This is the shank of a powered prosthetic leg, 5 a year, used indoors; it joins the knee to a lower extension, holds both joint drives and houses a 28 × 56 × 190 mm battery that may swell 5 mm in thickness. The battery wears a 0.3 mm sleeve and has a 15 mm protection board on top; a screwed cover with 11 mm of room inside closes its side of the shank. From the knee centre (x forward, y inward, z up, mm), it turns 120° on a 16 mm axle between bush faces 52.2 apart, carries M10×1 pivot pins at x, z = (47, -249) and (-50, -111) for drive ends 33.8 wide, and meets the extension at z = -300 with four M5 screws at x, y = (±5, ±20) and two 4 mm dowels at (0, ±10). Two amplifiers with 28 × 40 heat faces sit on the outer side at (-2, -156) and (-2, -214), and the straight knee's stop pads push backward at (27, -55) with 2,860 N; the other loads are 164 Nm of fore-and-aft bending, 2,215 N on the rear pivot and 1,450 N on the front one. At full toe-down the rear drive's 42 mm spring cup swings into the shank's rear face from z = -272 down, 2.5 mm deep at z = -300.

The battery and the bending load want the same space, so I make the shank a channel round the pack. It is milled from 7075-T6 billet; five a year would not repay a casting pattern.

The section is 38 × 52 mm with 2 mm walls. Its bay is 34 mm across, which leaves the sleeved pack 5.4 mm for foam and swelling. It is 50 mm deep, so the pack, on 2.2 mm of squeezed foam, stands 8.8 mm out of it into the cover. With I ≈ 74,000 mm⁴, 164 Nm gives 42 MPa. The bay opens inward, so the pack comes out sideways, and the closed outer web takes the amplifiers' heat.

An open channel is weak along its free edge. Behind it I leave a 4.5 mm rib, against 1.5 mm on the closed side, to carry the rear pivot's load.

The pivot lugs are 9 mm thick and 34 mm apart, which leaves the drive ends 0.1 mm a side. An 8 mm floor at the bottom takes the M5 threads and dowels. Two lands at the front, just below the knee, back up the stop pads. A scoop 4.5 mm deep in the rear face, from z = -270 down, clears the spring cup by 2 mm.

The model, in FreeCAD:

```python
"""Frame."""

import math
import FreeCAD as App
import Part
from FreeCAD import Vector


class Drilling:
    def __init__(self, at, along, d, depth, kind="plain", blind=False, head=None, pitch=None):
        self.at, self.along, self.d, self.depth = at, along, d, depth
        self.kind, self.blind, self.head, self.pitch = kind, blind, head, pitch


COARSE = {2: 0.4, 2.5: 0.45, 3: 0.5, 4: 0.7, 5: 0.8, 6: 1}
BACK = (-1, 0, 0)
INWARD = (0, 1, 0)
OUTWARD = (0, -1, 0)
UP = (0, 0, 1)
SIDES = (-1, 1)


def swung(x, z, degrees):
    """A point of the side view, turned anticlockwise about the origin."""
    c, s = math.cos(math.radians(degrees)), math.sin(math.radians(degrees))
    return x * c - z * s, x * s + z * c


KNEE_RANGE = 120
CRANK, CRANK_ANGLE = 66, 35
KNEE_CRANK = swung(0, -CRANK, CRANK_ANGLE)
NUT_PIVOT, ANKLE_TOP = (47, -249), (-50, -111)
LUG = 9
LUG_R = 10
PIN_THREAD = 10
FINE = 1
AXLE_D = 16
LOCK_D = 4
YOKE_DEEP = 18
BUMPER_D, BUMPER, BUMPER_POCKET = 6, 0.5, 3.5  # at full flexion a bumper stands 0.5 out of its pocket; beyond that metal meets metal
STOP_T = 4
KNEE_STOP_LONG = 13
REAR, FRONT, FRAME_HALF, FRAME_END, WALL = -22, 16, 26, -300, 2
FRAME_MID = (REAR + FRONT) / 2
GAP_HALF, EAR_Y, FORK_ROOT, CORNER = FRAME_HALF - LUG, FRAME_HALF - LUG / 2, -58, 6.5
BAY_TOP, BAY_END = -60.5, -270  # battery bay
SUMP, SUMP_WALL, SPLICE_FLOOR = (-16, 13, -275), 5, 8  # rear, front and top of the pocket under the bay
CUP_SCOOP_WIDE, CUP_SCOOP_DEEP, CUP_SCOOP_TOP = 26, 4.5, -270  # room for the spring cup at full toe-down
RIB_X, OUTER_RIB, INNER_RIB, RIB_SPANS = -35, 1.5, 4.5, [(-274, -126), (-96, -46)]  # carry the ankle drive's lugs along the open bay
WEB_WINDOW_Z, WEB_WINDOW = -252, 26
LUG_HOLES = [(27.5, -246, 18, SIDES), (-32, -112, 14, (1,))]
DUMPS = [(-26, -121.5), (-26, -104.5)]
BOARD_Z, AMPLIFIER_X, AMPLIFIERS, SPREADER_SCREWS = -185, -2, (29, -29), (14, -14)  # each amplifier is screwed to the web from inside the bay
AMPLIFIER_SCREWS = [(AMPLIFIER_X, BOARD_Z + middle + z) for middle in AMPLIFIERS for z in SPREADER_SCREWS]
EAR_WINDOW, EAR_WINDOW_SIZE = (5, -33), (24, 9)
DECK_TOP = 38
DECK_HALF = 22
EAR_R, DECK_STOP_Z = 16, 33
STRAIGHT_LEAN = math.degrees(math.atan2(NUT_PIVOT[0] - KNEE_CRANK[0], KNEE_CRANK[1] - NUT_PIVOT[1]))
KNEE_LAND = [(KNEE_CRANK[0] + x, KNEE_CRANK[1] + z, 1) for x, z in (swung(-YOKE_DEEP / 2 - STOP_T, s * (KNEE_STOP_LONG / 2 + 1), STRAIGHT_LEAN) for s in SIDES)]  # behind the straight knee's yoke
FRAME_OUTLINE = [(REAR, FRAME_END, 1), (FRONT, FRAME_END, 1), (FRONT, -276, 9), (*NUT_PIVOT, LUG_R, "hub"), (FRONT, -220, 9), (FRONT, -69, 8.5), *KNEE_LAND, (FRONT, -40, 8.5), (0, 0, EAR_R, "hub"),
                 (*swung(-DECK_HALF - BUMPER, 23, KNEE_RANGE), 3.5), (*swung(-DECK_HALF - BUMPER, DECK_TOP, KNEE_RANGE), 2), (*swung(-DECK_HALF - 3, 50, KNEE_RANGE), 4), (RIB_X, -97, 16), (*ANKLE_TOP, LUG_R, "hub"),
                 (RIB_X, -127, 16), (RIB_X + 3, -205, 30), (REAR, -262, 30)]
SHIN_SCREWS = [(a * 5, b * 20) for a in SIDES for b in SIDES]
SHIN_DOWELS = [(0, s * 10) for s in SIDES]
DOWEL_D = 4
TAB_SCREWS = [(FRAME_MID + s * 10, -282) for s in SIDES]
TRAY_SCREWS = [(-37, -102), (21, -258), (FRAME_MID - 13.5, -272.5)]
LID_SCREWS = [(FRAME_MID + s * 13.5, z) for z in (-56, -272.5) for s in SIDES]
CLAMP_Z, CLAMP_SCREWS = -52, (-14, 11.5)
BATTERY_PORT = (FRAME_MID, -70)
PORT_D = 15
FRAME_HOLES = [
    Drilling((0, FRAME_HALF, 0), OUTWARD, AXLE_D, 2 * FRAME_HALF, "ream"),
    *[Drilling((x, s * FRAME_HALF, z), (0, -s, 0), PIN_THREAD, LUG, "tap", pitch=FINE) for x, z in (NUT_PIVOT, ANKLE_TOP) for s in SIDES],
    *[Drilling((x, -FRAME_HALF, z), INWARD, 3, SUMP_WALL, "tap") for x, z in TAB_SCREWS],
    *[Drilling((x, -FRAME_HALF, z), INWARD, 3, LUG, "tap", z < BAY_END) for x, z in TRAY_SCREWS],
    *[Drilling((x, FRAME_HALF, z), OUTWARD, 3, 8, "tap", True) for x, z in LID_SCREWS],
    *[Drilling((x, -FRAME_HALF, CLAMP_Z), INWARD, 2.5, LUG + 1, "tap") for x in CLAMP_SCREWS],
    *[Drilling((x, s * FRAME_HALF, z), (0, -s, 0), d, LUG) for x, z, d, sides in LUG_HOLES for s in sides],
    *[Drilling((x, -FRAME_HALF, z), INWARD, 3, LUG, "tap") for x, z in DUMPS],
    *[Drilling((x, WALL - FRAME_HALF, z), OUTWARD, 2.9, WALL, head=(5.6, 0)) for x, z in AMPLIFIER_SCREWS],
    Drilling((BATTERY_PORT[0], -FRAME_HALF, BATTERY_PORT[1]), INWARD, PORT_D, WALL),
    *[Drilling((FRONT, s * EAR_Y, 0), BACK, LOCK_D, FRONT - 7, "tap") for s in SIDES]]
FLEXION_STOP, FLEXION_WAY = swung(-DECK_HALF - BUMPER, DECK_STOP_Z, KNEE_RANGE), swung(-1, 0, KNEE_RANGE)
FRAME_JIG_HOLES = [*[Drilling((FLEXION_STOP[0], s * EAR_Y, FLEXION_STOP[1]), (FLEXION_WAY[0], 0, FLEXION_WAY[1]), BUMPER_D, BUMPER_POCKET, blind=True) for s in SIDES],
                   *[Drilling((x, y, FRAME_END), UP, 5, SPLICE_FLOOR + 3.5, "tap", True) for x, y in SHIN_SCREWS],
                   *[Drilling((x, y, FRAME_END), UP, DOWEL_D, SPLICE_FLOOR, "ream") for x, y in SHIN_DOWELS]]


def side(y):
    """The side view's plane at y; it extrudes outward (-y)."""
    return App.Placement(Vector(0, y, 0), App.Rotation(Vector(1, 0, 0), 90))


def front(x):
    """The front view's plane at x, with y across and z up; it extrudes forward (+x)."""
    return App.Placement(Vector(x, 0, 0), App.Rotation(Vector(1, 1, 1), 120))


def tangent(a, b):
    """The straight that leaves the disc a and meets the disc b, each (centre, radius), going anticlockwise."""
    run = b[0] - a[0]
    turn = App.Rotation(Vector(0, 0, 1), -math.degrees(math.asin((b[1] - a[1]) / run.Length)))
    way = turn.multVec(run)
    way.normalize()
    right = Vector(way.y, -way.x, 0)
    return a[0] + right * a[1], b[0] + right * b[1], way


def tangent_arc(start, way, end):
    """The arc from start to end that sets off along the unit vector way."""
    chord = end - start
    middle = start + (way * chord.Length + chord) * (0.5 / (1 + way.dot(chord) / chord.Length))
    return Part.Arc(start, middle, end).toShape()


def outline(corners):
    """A face from corners (x, y, radius); (x, y, radius, "hub") is a disc that an anticlockwise outline wraps."""
    discs = [(Vector(c[0], c[1], 0), c[2] if len(c) > 3 else 0) for c in corners]
    runs = [tangent(a, b) for a, b in zip(discs, discs[1:] + discs[:1])]
    turns = []
    for corner, (_, arrive, way_in), (leave, _, way_out) in zip(corners, runs[-1:] + runs[:-1], runs):
        back = 0 if len(corner) > 3 else corner[2] * math.tan(way_in.getAngle(way_out) / 2)
        turns.append((arrive - way_in * back, way_in, leave + way_out * back))
    edges = []
    for (start, way, end), following in zip(turns, turns[1:] + turns[:1]):
        if (end - start).Length > 1e-6:
            edges.append(tangent_arc(start, way, end))
        edges.append(Part.LineSegment(end, following[0]).toShape())
    return Part.Face(Part.Wire(edges))


def oblong(x0, y0, x1, y1, r=0):
    return outline([(x0, y0, r), (x1, y0, r), (x1, y1, r), (x0, y1, r)])


def prism(plane, face, depth):
    """The face, drawn in XY, set on the plane and extruded along its normal."""
    solid = face.extrude(Vector(0, 0, depth))
    solid.Placement = plane
    return solid


def half_section(outside, inside):
    """The section of a turned piece from its (diameter, z) steps, both listed from the top down."""
    points = [Vector(d / 2, 0, z) for d, z in [*outside, *inside[::-1]]]
    return Part.Face(Part.makePolygon(points + points[:1]))


def pitch_of(hole):
    return hole.pitch or COARSE[hole.d]


def run_out(hole):
    """How far the drill goes past the thread."""
    return pitch_of(hole) * {"flat": 1.5, True: 3, False: 3.6}[hole.blind]


def drill_point(d):
    return d / 2 / math.tan(math.radians(59))


def drill(piece, holes):
    """Cuts holes in the piece. Threads are plain, at their major diameter."""
    cutters = []
    for hole in holes:
        steps = [(hole.d, 0), (hole.d, -hole.depth)]
        if hole.head:
            d, deep = hole.head
            steps[:1] = [(d, 0), (d, -deep), (hole.d, -deep)] if deep else [(d, 0), (hole.d, (hole.d - d) / 2)]
        axis = [(0, 0), (0, -hole.depth)]
        if hole.blind and hole.kind == "tap":
            core, floor = hole.d - pitch_of(hole), -hole.depth - run_out(hole)
            steps += [(core, -hole.depth), (core, floor)]
            axis[1] = (0, floor if hole.blind == "flat" else floor - drill_point(core))
        elif hole.blind and hole.kind == "plain":
            axis[1] = (0, -hole.depth - drill_point(hole.d))
        cutter = half_section(steps, axis).revolve(Vector(0, 0, 0), Vector(0, 0, 1), 360)
        cutter.Placement = App.Placement(Vector(*hole.at), App.Rotation(Vector(0, 0, 1), Vector(*hole.along) * -1))
        cutters.append(cutter)
    return piece.cut(cutters)


frame = prism(side(FRAME_HALF), outline(FRAME_OUTLINE), 2 * FRAME_HALF)
frame = frame.cut(prism(front(-CRANK), oblong(-GAP_HALF, FORK_ROOT, GAP_HALF, 2 * EAR_R, CORNER), 2 * CRANK))  # knee fork
for x0, x1 in ((FRONT, CRANK), (-CRANK, REAR)):  # between the drive lugs
    frame = frame.cut(prism(side(GAP_HALF), oblong(x0, FRAME_END, x1, 0), 2 * GAP_HALF))
frame = frame.cut(prism(side(FRAME_HALF), oblong(REAR + WALL, BAY_END, FRONT - WALL, BAY_TOP, CORNER), 2 * FRAME_HALF - WALL))
frame = frame.cut(prism(side(FRAME_HALF), oblong(SUMP[0], FRAME_END + SPLICE_FLOOR, *SUMP[1:], CORNER), 2 * FRAME_HALF - SUMP_WALL))
frame = frame.cut(prism(front(REAR), oblong(-CUP_SCOOP_WIDE / 2, FRAME_END - 2 * CORNER, CUP_SCOOP_WIDE / 2, CUP_SCOOP_TOP, CORNER), CUP_SCOOP_DEEP))
for end, top in RIB_SPANS:
    frame = frame.cut(prism(front(REAR), oblong(OUTER_RIB - FRAME_HALF, end, FRAME_HALF - INNER_RIB, top, 8.5), -CRANK))

window_x, window_z = EAR_WINDOW
window_long, window_wide = EAR_WINDOW_SIZE
reach = (window_long - window_wide) / 2
ear_window = outline([(window_x, window_z + s * reach, window_wide / 2, "hub") for s in SIDES])
web_window = oblong(FRAME_MID - WEB_WINDOW / 2, WEB_WINDOW_Z - WEB_WINDOW / 2, FRAME_MID + WEB_WINDOW / 2, WEB_WINDOW_Z + WEB_WINDOW / 2, CORNER)
for window in (ear_window, web_window):
    frame = frame.cut(prism(side(FRAME_HALF), window, 2 * FRAME_HALF))

frame = drill(frame, FRAME_HOLES + FRAME_JIG_HOLES)

result = frame.removeSplitter()
Part.show(result)
```
